- Closes the rear of a 38 mm square servo motor, holds its rear bearing and carries the encoder. 30,000 a year.
- Datum: the seam with the frame, z rearward.
- Frame: bore 35 H6; M2.5 threads at (15, 15) and (-15, -15); a 2 mm dowel at (-16.4, 10.5), 2.5 mm proud.
- Bearing: 19 x 6 mm, from z = -1.5 to 4.5, bonded in. Thrust 126 N rearward, radial load 19 N.
- Live posts on radius 12.1 mm end at z = -4.5 and need 3 mm of air.
- Encoder cover: lands at z = 5, bore 31.6 mm, O-ring 31.5 x 1; four M2 screws at (±9.5, ±16) reach 3 mm in.
- Encoder bracket: lands at z = 6.5, with a 9.92 mm spigot on the axis. On radius 13.1 mm it has M2 screws at 135° and 315°, reaching 3.5 mm in, and a 1.9 mm peg at 60°.

Four centred fits share this part, so I die-cast it in A380 and turn the fits afterwards.

A register of 34.97 mm, 1.5 mm high, centres it in the frame. The bearing boss ends level with it, at z = -1.5, which leaves 3 mm to the live posts. The bearing seat is 19.02 mm, which leaves a film for the bond. Its floor backs the outer ring with 2 mm of metal, and a 0.3 mm relief keeps the floor off the inner ring.

All the thrust pulls on the tie screws. Two M2.5 share 126 N, about 19 MPa each, so two on a diagonal are enough. Their corners become ears 4.5 mm thick; the other two corners are cut away.

At the rear a 31.5 mm spigot, 1.5 mm high, centres the cover and carries its O-ring. Its end face is the bracket's seat. A ring-shaped pocket round the bearing boss saves metal and still leaves 4 mm for the bracket's threads.

The part in CadQuery (millimetres):

```python
"""Rear shield. Die-cast rear shield: register for the frame, seat of the located bearing, spigot for the cover."""

import cadquery as cq
from math import cos, radians, sin, sqrt, tan

SQUARE = 38
CORNER_R = 2
HALF = SQUARE / 2
LEAD_IN = 0.3
FRAME_L = 63
TIE_XY = 15
TIES = [(TIE_XY, TIE_XY), (-TIE_XY, -TIE_XY)]
DOWEL_AT = (-16.4, 10.5)
DOWEL_D = 2
M25_CLEAR = 2.9
BEARING = (8, 19, 6, 11.5)
REAR_BEARING_Z = 61.5
REAR_SEAT_D = BEARING[1] + 0.02
SEAT_RELIEF_DEEP = 0.3
REAR_RELIEF_D = 16.6
STATOR_D = 35
JOURNAL_END = REAR_BEARING_Z + BEARING[2]
SHIELD_T, EAR_T, SHIELD_DRAFT = 5, 4.5, 2
NOTCH_XY, NOTCH_R = 15.5, 3.3
REGISTER_D, REGISTER_BORE, REGISTER_H = STATOR_D - 0.03, 32, 1.5
REAR_BOSS_D, SHIELD_POCKET, SHIELD_HOLE = 23, 2.5, 10
SPIGOT_D, SPIGOT_H = 31.5, 1.5
REAR_SEAT_FLOOR = JOURNAL_END - FRAME_L
BRACKET_SCREW_R, BRACKET_SCREW_ANGLES, BRACKET_PEG_ANGLE, BRACKET_PEG_D = 13.1, (135, 315), 60, 1.9
COVER_SCREW_X, COVER_SCREW_Y = 9.5, 16
COVER_SCREWS = [(i * COVER_SCREW_X, j * COVER_SCREW_Y) for i in (-1, 1) for j in (-1, 1)]


def polar(radius, angle):
    return radius * cos(radians(angle)), radius * sin(radians(angle))


def slope(angle):
    return tan(radians(angle))


def revolved(*points):
    """A closed outline of (radius, height) points, revolved about Z."""
    return cq.Workplane("XZ").polyline(points).close().revolve(360, (0, 0, 0), (0, 1, 0))


def rounded_square(side, radius):
    return cq.Sketch().rect(side, side).vertices().fillet(radius)


def notch(angle, start, end, draft):
    """A drafted corner notch of the rear shield; the angle picks the corner."""
    grow = (end - start) * slope(draft)
    x, y = polar((NOTCH_XY - NOTCH_R + HALF / 2) * sqrt(2), angle)
    return (
        cq.Workplane("XY")
        .placeSketch(
            rounded_square(HALF, NOTCH_R),
            rounded_square(HALF + 2 * grow, NOTCH_R + grow).moved(cq.Location(cq.Vector(0, 0, end - start))),
        )
        .loft(ruled=True)
        .translate((x, y, start))
    )


def shield_skin():
    """The rear shield's plate: two corners are screw ears, two are cut away."""
    plate = (
        cq.Workplane("XY")
        .placeSketch(rounded_square(SQUARE, CORNER_R))
        .extrude(SHIELD_T, taper=SHIELD_DRAFT)
    )
    for angle, start in ((45, EAR_T), (225, EAR_T), (135, -1), (315, -1)):
        plate = plate.cut(notch(angle, start, SHIELD_T + 1, SHIELD_DRAFT))
    return plate


def shield_pocket():
    """The cored ring between the rear bearing's boss and the register, from the boss outward."""
    boss, wall = REAR_BOSS_D / 2, REGISTER_BORE / 2
    return [(boss - 0.2, -REGISTER_H), (boss + 0.1, SHIELD_POCKET - 0.4), (boss + 0.5, SHIELD_POCKET),
            (wall - 0.8, SHIELD_POCKET), (wall - 0.3, SHIELD_POCKET - 0.5), (wall, -REGISTER_H)]


register, spigot, seat, top = REGISTER_D / 2, SPIGOT_D / 2, REAR_SEAT_D / 2, SHIELD_T + SPIGOT_H
relief, wall = REAR_RELIEF_D / 2, REAR_SEAT_FLOOR + SEAT_RELIEF_DEEP
shield = (
    shield_skin()
    .union(revolved(
        (0, -REGISTER_H), (register - LEAD_IN, -REGISTER_H), (register, LEAD_IN - REGISTER_H),
        (register, 1), (spigot, 1), (spigot, top - LEAD_IN), (spigot - LEAD_IN, top), (0, top)))
    .cut(revolved(*shield_pocket()))
    .cut(revolved(
        (0, -REGISTER_H), (seat + LEAD_IN, -REGISTER_H), (seat, LEAD_IN - REGISTER_H), (seat, REAR_SEAT_FLOOR), (relief, REAR_SEAT_FLOOR),
        (relief - SEAT_RELIEF_DEEP, wall), (SHIELD_HOLE / 2, wall), (SHIELD_HOLE / 2, top), (0, top)))
)
for places, d in (
    (TIES, M25_CLEAR),
    (COVER_SCREWS, 2),
    ([DOWEL_AT], DOWEL_D + 0.1),
    ([polar(BRACKET_SCREW_R, a) for a in BRACKET_SCREW_ANGLES], 2),
    ([polar(BRACKET_SCREW_R, BRACKET_PEG_ANGLE)], BRACKET_PEG_D + 0.2),
):
    shield = shield.cut(cq.Workplane("XY").pushPoints(places).circle(d / 2).extrude(top))

result = shield
```
